When the lid of a delivery robot's load space stands open, a telescopic stay holds it. Design the anchor for the stay's lower end on the frame. Datum: the top and rear faces of the rear header, a 20 mm square aluminium tube with 2 mm walls. The stay's eye, 10 mm long and 14 mm across, turns on an M6 shoulder screw that points forward, 11 mm above the header's top. The anchor's rear face, against which the screw's washer lies, is 36 mm behind the header. The screw has 11 mm of thread and takes a 1.6 mm washer and a 3.2 mm thin nut. A 2 mm rain cover, its top level with the header's, fills the space behind the header; the anchor has to pass it without a leak. The shut lid leaves 40 mm over the screw. A hand on the open lid pulls the stay with 330 N, upward and 30 degrees toward the side. Damp. 50 a year.

The pull acts 42.6 mm behind the header, at the middle of the stay's eye, so the anchor is a small cantilever. I bend an angle from 5 mm 5052-H32, 40 mm wide. Its foot runs back from the header's rear face, and its upright rises through a slot in the rain cover. Welding it all round there closes the leak and steadies the upright.

If the cover took nothing, the upward part of the pull, 285 N, would bend the foot with 285 × 42.6 mm = 12.1 N m. On 40 × 5² / 6 = 167 mm³ that is 73 MPa, close to what this alloy bears beside a weld. The cover's weld brings it down.

The foot's underside lies 2 mm above the header's, so there is room for a weld below it. The upright ends 9 mm above the screw. The hole is tapped M6, and the thin nut behind locks the screw: washer, plate and nut take 9.8 of its 11 mm of thread. The bend has an 8 mm inside radius.

CAD program (FreeCAD, mm):

```python
"""Lid stay lug. Welded to the rear header, and all round where it rises through the rain cover.

The origin is on the ground under the robot's middle, with y to the rear and z up.
The header's rear face lies at y = 272, and its top at z = 483.
"""

import math

import FreeCAD as App
import Part
from FreeCAD import Vector

AXLE_Y = 262
TUBE_WALL = 2
THICK_SHEET, THICK_R = 5, 8
BAR, RIM_Z = 20, 483
BAR_Y = AXLE_Y
LID_STAY_Y, LID_STAY_PINS = 308, [(99, 494), (-160, 515)]  # on the frame, on the lid
STAY_LUG_W, STAY_LUG_RIM = 40, 9


def stay_bracket(pin, front, underside, width):
    """An angle whose upright takes an eye of the lid stay."""
    x = pin[0] - width / 2
    back, top = LID_STAY_Y, pin[1] + STAY_LUG_RIM
    t, r_in, r_out = THICK_SHEET, THICK_R, THICK_R + THICK_SHEET
    # both faces of the bend share one centre
    cy, cz = back - r_out, underside + r_out
    c45 = math.sqrt(0.5)

    p1 = Vector(x, front, underside)
    p2 = Vector(x, cy, underside)
    p3 = Vector(x, back, cz)
    p4 = Vector(x, back, top)
    p5 = Vector(x, back - t, top)
    p6 = Vector(x, back - t, cz)
    p7 = Vector(x, cy, underside + t)
    p8 = Vector(x, front, underside + t)
    outer_mid = Vector(x, cy + r_out * c45, cz - r_out * c45)
    inner_mid = Vector(x, cy + r_in * c45, cz - r_in * c45)

    section = Part.Wire([
        Part.LineSegment(p1, p2).toShape(),
        Part.Arc(p2, outer_mid, p3).toShape(),
        Part.LineSegment(p3, p4).toShape(),
        Part.LineSegment(p4, p5).toShape(),
        Part.LineSegment(p5, p6).toShape(),
        Part.Arc(p6, inner_mid, p7).toShape(),
        Part.LineSegment(p7, p8).toShape(),
        Part.LineSegment(p8, p1).toShape(),
    ])
    return Part.Face(section).extrude(Vector(width, 0, 0))


drilled = True

lug = stay_bracket(LID_STAY_PINS[0], BAR_Y + BAR / 2, RIM_Z - BAR + TUBE_WALL, STAY_LUG_W)
if drilled:
    pin_x, pin_z = LID_STAY_PINS[0]
    lug = lug.cut(Part.makeCylinder(6 / 2, THICK_SHEET, Vector(pin_x, LID_STAY_Y, pin_z), Vector(0, -1, 0)))

result = lug
Part.show(result)
```
